- Closes a service opening in the side of a robot's hollow cast arm, through which a fitter reaches the cable conduit inside.
- Datum: the opening's centre. It is 57 wide and 95 high, with rounded corners.
- Seat: a raised, painted, as-cast pad, 104 × 134 mm, with four M6 threads at (±40, ±55).
- The arm's inside is open to the air where the conduit enters and leaves, so no seal is asked for.
- Load: knocks and the odd boot; no working load.
- Indoors, with dust and weld spatter.
- Taken off a few times in the robot's life.
- 200 a year.

With no seal and no working load, a flat plate does the job. It is cut by laser from 3 mm mild steel, which needs no tool at this volume and shrugs off knocks, then tumbled and powder coated.

The plate measures 100 × 130 mm, so the pad shows 2 mm all round and small errors of the casting don't leave an overhanging edge. It laps the opening by 21 mm at the sides and 17 mm at top and bottom. Corners of 8 mm radius leave nothing sharp for a sleeve to catch.

Four 6.6 mm holes match the threads with enough play for a drilled casting.

The part in FreeCAD (millimetres):

```python
"""Access cover."""

import FreeCAD as App
import Part
from FreeCAD import Vector

SHEET = 3
CLEAR = {3: 3.4, 4: 4.5, 5: 5.5, 6: 6.6, 8: 9, 10: 11, 12: 13.5, 16: 17.5}


def grid(width, height, x=0, y=0):
    return [(x + i * width / 2, y + j * height / 2) for i in (-1, 1) for j in (-1, 1)]


ACCESS_SIZE = (100, 130)
ACCESS_SPOTS = grid(ACCESS_SIZE[0] - 20, ACCESS_SIZE[1] - 20)


def card(width, height, corner, thick):
    plate = Part.makeBox(width, height, thick, Vector(-width / 2, -height / 2, 0))
    upright = [e for e in plate.Edges if e.BoundBox.ZLength > thick / 2]
    return plate.makeFillet(corner, upright)


piece = card(*ACCESS_SIZE, 8, SHEET)
holes = [Part.makeCylinder(CLEAR[6] / 2, SHEET + 2, Vector(x, y, -1)) for x, y in ACCESS_SPOTS]

result = piece.cut(holes)
Part.show(result)
```
